- Closes the back of a servo motor, fixes its rear bearing and carries an optical encoder. Datum: housing joint z = 0, z rearward, motor axis.
- Housing: 80 mm outline, bore 76, O-ring 74 x 1; M4 threads at radius 42, at 30° and every 90°; 2 mm dowel at radius 40.5, 248°, 3 mm deep.
- Bearing 32 x 9, z = -6 to 3, enters from the front on the shaft. Its snap ring, 36.7 mm outside, z = -0.1 to 1, is opened over it from behind. A flat plate then clamps the bearing: three M2.5 screws, radius 23.5, at 90°, 210° and 330°.
- Encoder: feet on z = 2.8; M2.5 screws at radius 23.5, at 30°, 150° and 270°; 2 mm dowels there at 120° and 300°.
- Cover: joint at z = 5, opening 35 mm from the axis at its narrowest; M2.5 screws at radius 42, at 60° and every 90°.
- Potting ahead of z = -4.5, with a 40 mm bore.
- 152 N radial, 207 N axial, about 105 °C. Yearly need: 50,000.

The encoder tolerates little axial movement, so the bearing must be clamped, yet it has to slide in from the front. The bore is therefore plain, 32.01 mm, and ends in a step at z = -0.1 that the snap ring rests on. The recess behind is 39.2 mm wide, so the ring can open over the bearing. The face round it is at z = 2.8, which leaves the bearing 0.2 mm proud, and the plate presses on the bearing, not on the bracket.

It is die-cast in A380 and turned on both sides. The bearing boss is 39 mm, to enter the 40 mm potted bore, with 3.5 mm of wall. The web is 3 mm, with six ribs. Bosses under the six inner M2.5 threads give them 6.4 mm of length. A 69.8 mm ring, 1.8 mm high, centres the cover. The front spigot has a 74.4 mm groove for the O-ring.

The part in build123d (millimetres):

```python
"""Rear bracket."""

import functools
from math import cos, radians, sin, tan
from build123d import *

FRAME = 80
FLAT_W = 49.5  # across the two lobes of a side
LOBE_R = 3.5
HOLLOW_R = 11.5
SCREW_R = 42  # circle of the frame screws and cover screws
FRAME_SCREW_A, COVER_SCREW_A = 30, 60
DOWEL_D, DOWEL_L, DOWEL_R, DOWEL_A = 2, 6, 40.5, 248
BRACKET_Z = 84
COVER_Z = 89
BRACKET_T = COVER_Z - BRACKET_Z
STOCK = 0.5  # left on faces that are turned
CAST_DRAFT = 1
CORE_DRAFT = 2
LEAD_IN = 0.5
RIB_T = 2.5
M4_CLEAR = 4.5
BORE_D = 76
SPIGOT_D, SPIGOT_L, SPIGOT_BORE = 75.97, 3.6, 70.4
SEAL_GROOVE_D, SEAL_GROOVE_W, SEAL_GROOVE_AT = 74.4, 1.4, 1
REAR_BEARING = (15, 32, 9, 20.4)
REAR_BEARING_Z = 78
REAR_BEARING_END = REAR_BEARING_Z + REAR_BEARING[2]
REAR_SEAT_D = REAR_BEARING[1] + 0.01
CLIP_GROOVE_AT = 2
CLIP_T = 1.1
CLIP_Z = REAR_BEARING_END - CLIP_GROOVE_AT - CLIP_T
CLIP_ROOM_D = 39.2  # lets the ring open over the bearing
PLATE_SCREW_A = 90
PLATE_NIP = 0.2  # the bearing stands proud of the bracket, by more than groove and ring can be off
REAR_BOSS_D, REAR_BOSS_Z, REAR_HUB_D = 39, 77.5, 45
BRACKET_WEB, WEB_Z = 3, REAR_BEARING_END - PLATE_NIP
COVER_PILOT_D, COVER_PILOT_BORE, COVER_PILOT_H = 69.8, 65, 1.8
ENCODER_SCREW_R, ENCODER_SCREW_A, ENCODER_BOSS_D = 23.5, 30, 6.5
READER_DOWEL_A = 120
BASE = (Align.CENTER, Align.CENTER, Align.MIN)
TOP = (Align.CENTER, Align.CENTER, Align.MAX)


def polar(r, angle):
    return r * cos(radians(angle)), r * sin(radians(angle))


def slope(length, angle):
    return length * tan(radians(angle))


READER_DOWELS = [polar(ENCODER_SCREW_R, READER_DOWEL_A + 180 * k) for k in range(2)]


def half_section(points):
    """A face to revolve about Z, from (radius, z) points; a third number rounds that corner."""
    with BuildSketch(Plane.XZ) as section:
        with BuildLine():
            Polyline(*[p[:2] for p in points], close=True)
        make_face()
        for r, z, radius in (p for p in points if len(p) > 2):
            fillet(section.vertices().sort_by_distance((r, z, 0))[0], radius)
    return section.sketch


@functools.cache
def frame_outline(inset=0):
    with BuildSketch() as outline:
        Rectangle(FRAME - 2 * inset, FLAT_W - 2 * inset)
        Rectangle(FLAT_W - 2 * inset, FRAME - 2 * inset)
        hollows, lobes = outline.vertices().group_by(lambda v: round(Vector(v).length))
        fillet(lobes, LOBE_R - inset)
        fillet(outline.vertices().sort_by(lambda v: Vector(v).length)[:len(hollows)], HOLLOW_R + inset)
    return outline.sketch


def drafted(outline, start, end, draft):
    """Two sections to loft through: the outline at start, and set in by the draft at end."""
    return [Plane.XY.offset(start) * outline(0), Plane.XY.offset(end) * outline(slope(end - start, draft))]


def spigot_profile(root, way):
    """From the joint face at root, out along way (+1 or -1), with the O-ring's groove and a lead-in."""
    r, groove = SPIGOT_D / 2, SEAL_GROOVE_D / 2
    steps = [(r, 0), (r, SEAL_GROOVE_AT), (groove, SEAL_GROOVE_AT), (groove, SEAL_GROOVE_AT + SEAL_GROOVE_W),
             (r, SEAL_GROOVE_AT + SEAL_GROOVE_W), (r, SPIGOT_L - LEAD_IN), (r - LEAD_IN, SPIGOT_L)]
    return [(x, root + way * z) for x, z in steps]


def drill_point(d):
    return slope(d / 2, 20)  # of a 140 degree drill


def blind_hole(d, depth):
    """Down from z = 0."""
    return half_section([(0, 0), (d / 2, 0), (d / 2, -depth), (0, -depth - drill_point(d))])


@functools.cache
def dowel_hole(depth):
    with BuildPart() as hole:
        revolve(blind_hole(DOWEL_D - 0.1, depth + 0.6), Axis.Z)
        Cylinder(DOWEL_D / 2, depth, align=TOP)
    return hole.part


BOSS_END, CLIP_FACE, WEB_FACE = REAR_BOSS_Z - BRACKET_Z, CLIP_Z - BRACKET_Z, WEB_Z - BRACKET_Z
BRACKET_SEAT = [(REAR_SEAT_D / 2 + LEAD_IN, BOSS_END), (REAR_SEAT_D / 2, BOSS_END + LEAD_IN), (REAR_SEAT_D / 2, CLIP_FACE + 1)]
BRACKET_RECESS = [(COVER_PILOT_BORE / 2 - 1.5, WEB_FACE + STOCK), (COVER_PILOT_BORE / 2 - 2.5, WEB_FACE), (CLIP_ROOM_D / 2 + 0.3, WEB_FACE),
                  (CLIP_ROOM_D / 2, WEB_FACE - 0.3), (CLIP_ROOM_D / 2, CLIP_FACE), (REAR_SEAT_D / 2 - 1, CLIP_FACE)]
BRACKET_BACK = [(COVER_PILOT_D / 2 - LEAD_IN, BRACKET_T + COVER_PILOT_H), (COVER_PILOT_D / 2, BRACKET_T + COVER_PILOT_H - LEAD_IN), (COVER_PILOT_D / 2, BRACKET_T)]
BRACKET_TAPS = [polar(r, first + 360 * k / count) for r, count, first in ((SCREW_R, 4, COVER_SCREW_A), (ENCODER_SCREW_R, 3, ENCODER_SCREW_A), (ENCODER_SCREW_R, 3, PLATE_SCREW_A))
                for k in range(count)]


@functools.cache
def bracket_casting():
    """As it leaves the die, which parts at the front edge of the rim."""
    back, web, top = BRACKET_T + STOCK, WEB_FACE - BRACKET_WEB, BRACKET_T + COVER_PILOT_H + STOCK
    spigot, boss, hub, seat, room = BORE_D / 2 + STOCK, REAR_BOSS_D / 2, REAR_HUB_D / 2, REAR_SEAT_D / 2 - STOCK, CLIP_ROOM_D / 2 - STOCK
    with BuildPart() as casting:
        loft(drafted(frame_outline, -STOCK, back, CAST_DRAFT), ruled=True)
        revolve(half_section([(0, -SPIGOT_L - STOCK), (spigot - 0.15, -SPIGOT_L - STOCK), (spigot, -STOCK), (0, -STOCK)]), Axis.Z)
        revolve(half_section([(0, back), (0, top), (COVER_PILOT_D / 2 + STOCK - 0.1, top), (COVER_PILOT_D / 2 + STOCK, back)]), Axis.Z)
        Cylinder(boss + 1, -BOSS_END, align=TOP)
        pocket = half_section([(boss - 0.1, BOSS_END - 1), (boss + 0.1, -SPIGOT_L + 0.6, 0.8), (hub - 0.2, -SPIGOT_L + 0.6), (hub, web, 1),
                               (SPIGOT_BORE / 2 - 0.2, web, 1.5), (SPIGOT_BORE / 2 + 0.2, BOSS_END - 1)])
        revolve(pocket, Axis.Z, mode=Mode.SUBTRACT)
        with BuildSketch(Plane.XY.offset(1 - SPIGOT_L)):
            with PolarLocations((ENCODER_SCREW_R + SPIGOT_BORE / 2) / 2, 6, ENCODER_SCREW_A):
                Rectangle(SPIGOT_BORE / 2 - ENCODER_SCREW_R + 1, RIB_T - 0.3)
        extrude(amount=SPIGOT_L - 0.5, taper=-CORE_DRAFT)
        with Locations((0, 0, -SPIGOT_L)):
            with PolarLocations(ENCODER_SCREW_R, 6, ENCODER_SCREW_A):
                Cone(ENCODER_BOSS_D / 2 - 0.6, ENCODER_BOSS_D / 2 - 0.3, SPIGOT_L, align=BASE)
            with Locations(*READER_DOWELS):
                Cone(DOWEL_D + 0.2, DOWEL_D + 0.5, SPIGOT_L, align=BASE)
        revolve(half_section([(0, BOSS_END), (seat, BOSS_END), (seat - 0.3, CLIP_FACE + STOCK), (room - 0.2, CLIP_FACE + STOCK, 0.8), (room, WEB_FACE + STOCK),
                              (COVER_PILOT_BORE / 2 - 0.3, WEB_FACE + STOCK, 1), (COVER_PILOT_BORE / 2, top), (0, top)]), Axis.Z, mode=Mode.SUBTRACT)
    return casting.part


inner, top = BRACKET_RECESS[0][0], BRACKET_T + COVER_PILOT_H
with BuildPart() as bracket:
    add(bracket_casting())
    revolve(half_section([(FRAME, 0), *spigot_profile(0, -1), (SPIGOT_BORE / 2 - 1, -SPIGOT_L),
                          (SPIGOT_BORE / 2 - 1, -10), (FRAME, -10)]), Axis.Z, mode=Mode.SUBTRACT)
    revolve(half_section([*BRACKET_SEAT, (0, CLIP_FACE + 1), (0, BOSS_END)]), Axis.Z, mode=Mode.SUBTRACT)
    revolve(half_section([(0, CLIP_FACE), *BRACKET_RECESS[::-1], (inner, top), *BRACKET_BACK, (FRAME, BRACKET_T), (FRAME, 10), (0, 10)]), Axis.Z, mode=Mode.SUBTRACT)
    with PolarLocations(SCREW_R, 4, FRAME_SCREW_A):
        Hole(M4_CLEAR / 2, 10)
    for places, d in ((BRACKET_TAPS, 2.5), (READER_DOWELS, DOWEL_D)):
        with Locations(*places):
            Cylinder(d / 2, 2 * top, mode=Mode.SUBTRACT)
    with Locations(polar(DOWEL_R, DOWEL_A)):
        add(dowel_hole(DOWEL_L / 2), rotation=(180, 0, 0), mode=Mode.SUBTRACT)

result = bracket.part
```
